I need the piece that closes the top of a robot's pedestal and takes the robot's feet. Below it is a steel tube, 890 outside and 12 thick, welded to it. Above it, four feet stand on the diagonals, each reaching from 355 to 436 mm from the axis and 92 to either side. They are held by eight M24 × 130 bolts on an 800 circle, 7.5° either side of each diagonal. Foot and washer use up 92 mm of each bolt. Two 20 mm dowels stand at 365 from the axis, on one cross axis. Between the feet, the robot's underside is 8 mm higher than its soles.

A cable loop 290 wide is lowered through the middle, and a cable guide is welded on top, 335 from the axis. The robot tips with up to 17 kN m, about 11 kN a bolt. The feet need one flat plane after welding. Indoors, painted, 1,000 a year.

This is a flat ring that must weld well and hold threads, so it is plasma-cut from 45 mm S235 plate. The outside is 910, which leaves a 10 mm ledge round the tube for the outer weld. The 600 bore passes the cable loop and still leaves metal under the guide at 335.

Welding will warp it, so the seats are machined afterwards. Facing the whole ring would be wasted work: only four areas of 204 × 204 are milled, 3 mm deep, one under each foot. The rest stands 3 mm proud, which still clears the robot's underside by 5.

That leaves 42 mm under the feet. The bolts reach 130 − 92 = 38 mm into it, 1.6 times their diameter, which is ample for 11 kN in mild steel. The M24 threads go right through, so no chips or water stay in them. The dowel holes are reamed in the same setting as the threads. The edges are chamfered, outside and in the bore, because plasma leaves them sharp. A sharp bore could cut the cables, or a hand that guides them, as the loop is lowered. The chamfers are 3.5 mm on top, of which the milling leaves 0.5 at the seats, and 1.5 mm below.

The part in CadQuery (millimetres):

```python
"""Top ring."""

import math
import cadquery as cq

STOCK = 3
EDGE_BREAK, PLASMA_BREAK = 0.5, 1.5  # chamfers on the cut edges of plates that are too large to tumble


def polar(r, angle):
    return r * math.cos(math.radians(angle)), r * math.sin(math.radians(angle))


def ring(pcd, count, start=0):
    return [polar(pcd / 2, start + 360 * k / count) for k in range(count)]


TOP_RING_D, TOP_RING_BORE, TOP_RING_T = 910, 600, 42  # under the feet, where the ring is faced after welding
FOOT_PCD, FOOT_SPREAD = 800, 7.5
FOOT_BOLTS = [p for way in (-1, 1) for p in ring(FOOT_PCD, 4, 45 + way * FOOT_SPREAD)]
FOOT_DOWELS = [(0, -365), (0, 365)]

# the cable loop is lowered past the bore's edges
plate = (
    cq.Workplane("XY")
    .circle(TOP_RING_D / 2)
    .circle(TOP_RING_BORE / 2)
    .extrude(TOP_RING_T + STOCK)
    .faces("<Z").edges().chamfer(PLASMA_BREAK)
    .faces(">Z").edges().chamfer(STOCK + EDGE_BREAK)
)

# milled faces with round corners
pads = (
    cq.Workplane("XY", origin=(0, 0, TOP_RING_T))
    .pushPoints(ring(FOOT_PCD - 10, 4, 45))
    .rect(204, 204)
    .extrude(STOCK)
    .edges("|Z").fillet(60)
)

result = (
    plate.cut(pads)
    .copyWorkplane(cq.Workplane("XY", origin=(0, 0, TOP_RING_T + STOCK)))
    .pushPoints(FOOT_BOLTS).hole(24)
    .pushPoints(FOOT_DOWELS).hole(20)
)
```
